- Job: a follower ring in a walking toy carries the ball ends of three legs round a small circle. The ring is split in the plane of the ball centres so that the balls can be laid in; this part is one side of it.
- Hub: nylon journal of 13.2 mm, with 4.7 mm for the whole ring between its flange and the foot of the carrier that it is screwed to. These faces keep the ring together in use.
- Balls: 4 mm, acetal, centres 9.7 mm from the hub's axis, 120° apart.
- Tails: each leaves its ball outward, 2 mm wide, growing to 3.4 mm at 5.2 mm from the ball. They tilt 8° up and down.
- The ring must turn with the first leg. The other two tails swing up to 15° each way against it.
- Load: 40 N in the ring's plane and, as the circle is upright, as much along the hub's axis; possibly all on one ball.
- Room: 16 mm radius.
- 200,000 a year, two to a product.

The ring slides on its hub and on three balls, so it is moulded in acetal. The balls are acetal too, and that pair wears and squeaks when dry, so the sockets need silicone grease at assembly. Each half is 2.2 mm thick: two make 4.4 mm and leave 0.3 mm of end play in the 4.7 mm space. The bore is 13.4 mm.

Half-sockets of 4.2 mm hold the balls. A 2.6 mm hole opens the top of each, where the wall would otherwise thin to 0.1 mm. A ball pushed along the hub's axis bears on the rim of this hole, which is 0.55 mm thick and, less the slot, at least 4.7 mm long: 40 N on 2.6 mm² is 15 MPa in shear, and acetal yields at about 35 MPa.

The first tail lies between broad cheeks with 0.1 mm of play on each side, which makes the ring follow that leg. The other two slots flare to 4.0 mm at the ring's edge, 2.4 mm from the ball. A tail swung by 15° needs 3.9 mm there. All slots run through the full thickness, so the tails can tilt.

Three 1.6 mm pegs and three 1.54 mm holes lie at mirrored angles. Two copies therefore fit face to face and one mould makes both. The pegs only locate; the hub's flange and the carrier's foot keep the halves together.

The part in FreeCAD (millimetres):

```python
"""Upper ring half."""

import math
import FreeCAD as App
import Part
from FreeCAD import Vector

LEGS = [60 * k for k in range(6)]  # from the front, counter-clockwise from above
TAIL_HALF = (1, 1.7)
BALL_R = 9.7
BALL_D = 4
RING_HALF = 2.2
HUB_R = 6.6


def polar(r, angle):
    return Vector(r * math.cos(math.radians(angle)), r * math.sin(math.radians(angle)), 0)


def both_sides(*corners):
    """The corners of an outline that is symmetric about its v axis."""
    return [*corners, *((-u, v) for u, v in corners[::-1] if u)]


def prism(corners, height):
    points = [Vector(u, v, 0) for u, v in corners]
    return Part.Face(Part.makePolygon(points + points[:1])).extrude(Vector(0, 0, height))


def around(shape, angles):
    return [shape.rotated(Vector(0, 0, 0), Vector(0, 0, 1), angle) for angle in angles]


def tail_plan(play=0.0):
    """The outline of a tail from above, about its ball, with the link toward -v."""
    slim, wide = (half + play for half in TAIL_HALF)
    return both_sides((slim, 0), (slim, -1.4), (wide, -5.2), (wide, -7.5))


bore = 2 * HUB_R + 0.2

lobes = LEGS[::2]
pegs, holes = ([polar(8.6, angle - 90 + turn) for angle in lobes] for turn in (32, -32))

lobe = Part.makeBox(7.2, BALL_R + 2.4, RING_HALF, Vector(-3.6, -BALL_R - 2.4, 0))
lobe = lobe.makeFillet(1.5, [e for e in lobe.Edges
                             if e.CenterOfMass.y < -BALL_R - 2.3 and abs(e.CenterOfMass.x) > 3.5])
cheeks = prism(both_sides((5.3, -6), (5.3, -10), (3.6, -14.4)), RING_HALF)
cheeks = cheeks.makeFillet(0.5, [e for e in cheeks.Edges
                                 if e.CenterOfMass.y < -14.3 and abs(e.CenterOfMass.x) > 3.5])

ring = Part.makeCylinder(HUB_R + 1.5, RING_HALF)
ring = ring.multiFuse([*around(lobe, lobes[1:]), cheeks,
                       *(Part.makeCylinder(1.8, RING_HALF, at) for at in pegs + holes)]).removeSplitter()

peg = Part.makeCylinder(0.8, 1.5, Vector(0, 0, -1.5)).fuse(Part.makeCone(0.5, 0.8, 0.4, Vector(0, 0, -1.9)))
ring = ring.multiFuse([peg.translated(at) for at in pegs]).removeSplitter()

ring = ring.cut([Part.makeCylinder(bore / 2, RING_HALF),
                 *(Part.makeCylinder(0.77, RING_HALF, at) for at in holes)])

# ball sockets, drawn on +x and turned to their lobes
socket = Part.makeSphere(BALL_D / 2 + 0.1, Vector(BALL_R, 0, 0))
opening = Part.makeCylinder(1.3, RING_HALF, Vector(BALL_R, 0, 0))
outward = [angle - 90 for angle in lobes]
ring = ring.cut(around(socket, outward))
ring = ring.cut(around(opening, outward))

tail = prism(tail_plan(0.1), RING_HALF).translated(Vector(0, -BALL_R, 0))
slot = prism(both_sides((1.15, -BALL_R), (2.15, -BALL_R - 2.8)), RING_HALF)
ring = ring.cut([tail, *around(slot, lobes[1:])])

result = ring.removeSplitter()
Part.show(result)
```
